- Stops a flat lithium pouch cell from rattling in the bay of a toy quadcopter, without pressing hard on it.
- The cell lies on a rigid cover. A rigid roof stands 1.1 mm above a new cell, and 0.6 mm above one that has swollen with age.
- Roof: flat over 15 × 26 mm.
- Cell: its top is flat over 14 × 24 mm, under the roof; the edges beyond are rounded and should stay free.
- It must stay in place while the cell is out.
- The cell weighs 5.5 g and sees knocks from walls and hard landings.
- 200,000 a year.

The gap changes by almost half over the cell's life, so the filler has to be soft and thicker than the gap is at first. A 1.5 mm foam does this: a new cell squeezes it by 0.4, about a quarter, and a swollen one by 0.9, or 60%. It holds the cell from the first day and still gives way later.

The pad is 10 × 16 mm with 1.5 corners. That keeps it on the flat of the pouch, with 2 mm to spare at each side and 4 at each end, so a pad stuck on slightly crooked still misses the rounded edges.

It is die cut from a self-adhesive strip. The adhesive face goes on the roof, so the pad stays put when the cell is taken out.

CAD program (CadQuery, mm):

```python
"""Cell pad."""

import cadquery as cq

PAD_WIDTH, PAD_LENGTH, PAD_THICKNESS, PAD_CORNER = 10, 16, 1.5, 1.5  # squeezed to 1.1 by a new cell, to 0.6 by one that has swollen a tenth


def make_cell_pad():
    return (
        cq.Workplane("XY")
        .rect(PAD_WIDTH, PAD_LENGTH)
        .extrude(PAD_THICKNESS)
        .edges("|Z")
        .fillet(PAD_CORNER)
    )


result = make_cell_pad()
```
